The nose cone of a model glider's propeller turns at up to 10,400 rpm and meets the grass now and then. It should smooth the air into a round nose about the hub's size, and come off with a screwdriver to reach the propeller nut.

Zero is the hub's front face, 37 mm across; measure forward. On the hub's axis, a boss 11.6 mm in diameter stands 4 mm forward, an M5 nut (8 mm across flats) ends at 9.7 and its threaded stem at 12.5. Two 1.7 mm screw holes lie opposite each other, 12.5 mm from the axis. They take 2.2 × 9.5 mm screws with 4.2 mm heads; the hub is 5.5 mm deep there. Annual quantity is 20,000. Balance matters, and so does looks.

At this speed symmetry comes first: the cone is a body of revolution, and its two screws, bosses and posts lie exactly opposite each other.

It is 37 mm across at the base and 33 mm long, with a 1.4 mm wall, so it encloses nut and stem with room to spare. Injection-moulded ABS takes knocks, has a good surface and can be coloured through.

The screws go in from the front, down wells sunk in the cone. Each well narrows from about 7 mm where it breaks the surface to 6.4, which gives draft and easily passes the head. It ends 4 mm ahead of the hub, so a 9.5 mm screw has 5.5 mm left for the hub's full depth. Tapered bosses surround the wells inside. Wells of 4.6 mm at the seat would pass the head too, but thin bosses round them would stop short of the skin there. Webs of 2.4 mm to tie them to it would be 1.7 times as thick as the wall, where about 0.6 is the rule, and would leave sink marks on the outside, where looks count. So would thicker bosses that run into the skin and make it about 3.6 mm thick beside the screw seats. At 6.4 mm the wells leave about 1.5 mm of skin beside the seats, and the bosses join it without webs. Their walls and floors are 0.8 mm thick, just under 0.6 of the wall. Behind each floor, a 4.8 mm post round the screw carries the head's load to the hub.

Cone, wells and inside all draw along the axis, so the tool needs no slides.

The part in OpenSCAD (millimetres):

```openscad
/* Spinner. Stations run aft along y from its tip; the hub's front face, the brief's zero, is at station 33. */

$fn = 96;
eps = 0.01;

SIDES = [1, -1];  // toward +z and -z, where the two screws lie
SCREW_CLEAR = 2.4;
SPINNER = [[0, 0], [3, 1.5], [5.8, 5], [9, 10], [14, 20], [17, 28], [18.5, 33]];  // radius, station
SPINNER_WALL = 1.4;
SPINNER_SCREW_R = 12.5;
SPINNER_SEAT = 29;
SPINNER_BOSS = 0.8;  // walls and floors of the screw bosses, thin so that the skin shows no sink marks
LAST = len(SPINNER) - 1;
HUB_FRONT = SPINNER[LAST][1];
SPLINE_STEPS = 8;  // facets between two neighbouring points of the curve


// A run of points in a plane, moved square to itself; positive is to its left.
function shifted(points, by) = [
    for (k = [0 : len(points) - 1])
        let (run = points[min(k + 1, len(points) - 1)] - points[max(k - 1, 0)])
            points[k] + by * [-run[1], run[0]] / norm(run)
];

// Slopes that make the curvature continuous at the inner points; the end slopes stay as given.
function slopes(p, h, m, rounds = 40) =
    rounds == 0 ? m : slopes(p, h, [
        for (i = [0 : len(p) - 1])
            i == 0 || i == len(p) - 1 ? m[i] :
                (3 * (h[i] * (p[i] - p[i - 1]) / h[i - 1] + h[i - 1] * (p[i + 1] - p[i]) / h[i])
                    - h[i] * m[i - 1] - h[i - 1] * m[i + 1]) / (2 * (h[i - 1] + h[i]))
    ], rounds - 1);

// A cubic spline through the points, parametrised by chord length, without its last point.
function spline(p, start, end) =
    let (
        n = len(p) - 1,
        h = [for (i = [0 : n - 1]) norm(p[i + 1] - p[i])],
        m = slopes(p, h, [for (i = [0 : n]) i == n ? end : start])
    ) [
        for (i = [0 : n - 1], k = [0 : SPLINE_STEPS - 1])
            let (u = k / SPLINE_STEPS, w = 1 - u)
                p[i] * (1 + 2 * u) * w * w + p[i + 1] * u * u * (3 - 2 * u)
                    + h[i] * (m[i] * u * w * w - m[i + 1] * u * u * w)
    ];

module spinner_cone(inset, past = 0) {
    moved = shifted(SPINNER, inset);
    rim = SPINNER[LAST][0] - inset;
    curve = [[0, inset * 1.2], for (k = [1 : LAST - 1]) moved[k], [rim, HUB_FRONT]];
    rotate([-90, 0, 0])
        rotate_extrude()
            polygon(concat(
                spline(curve, [0.8, 0], [0.25, 1]),
                [[rim, HUB_FRONT + past], [0, HUB_FRONT + past]]
            ));
}

// Places at a station, one for each screw, whose z points aft.
module at_screws(y) {
    for (s = SIDES)
        translate([0, y, s * SPINNER_SCREW_R])
            rotate([-90, 0, 0])
                children();
}

module spinner_wells() {
    at_screws(SPINNER_SEAT - 24)
        cylinder(r1 = 3.6, r2 = 3.2, h = 24);
}

// The inside, less the two screw bosses and the posts that carry the heads' load from their floors to the hub.
module spinner_room() {
    difference() {
        spinner_cone(SPINNER_WALL, past = eps);
        at_screws(SPINNER_SEAT - 24)
            cylinder(r1 = 3.6 + SPINNER_BOSS, r2 = 3.2 + SPINNER_BOSS, h = 24 + SPINNER_BOSS);
        at_screws(SPINNER_SEAT)
            cylinder(r1 = 2.45, r2 = 2.4, h = HUB_FRONT - SPINNER_SEAT + 2 * eps);
    }
}

module spinner() {
    difference() {
        spinner_cone(0);
        spinner_room();
        spinner_wells();
        at_screws(SPINNER_SEAT - 1)
            cylinder(d = SCREW_CLEAR, h = 6);
    }
}

spinner();
```
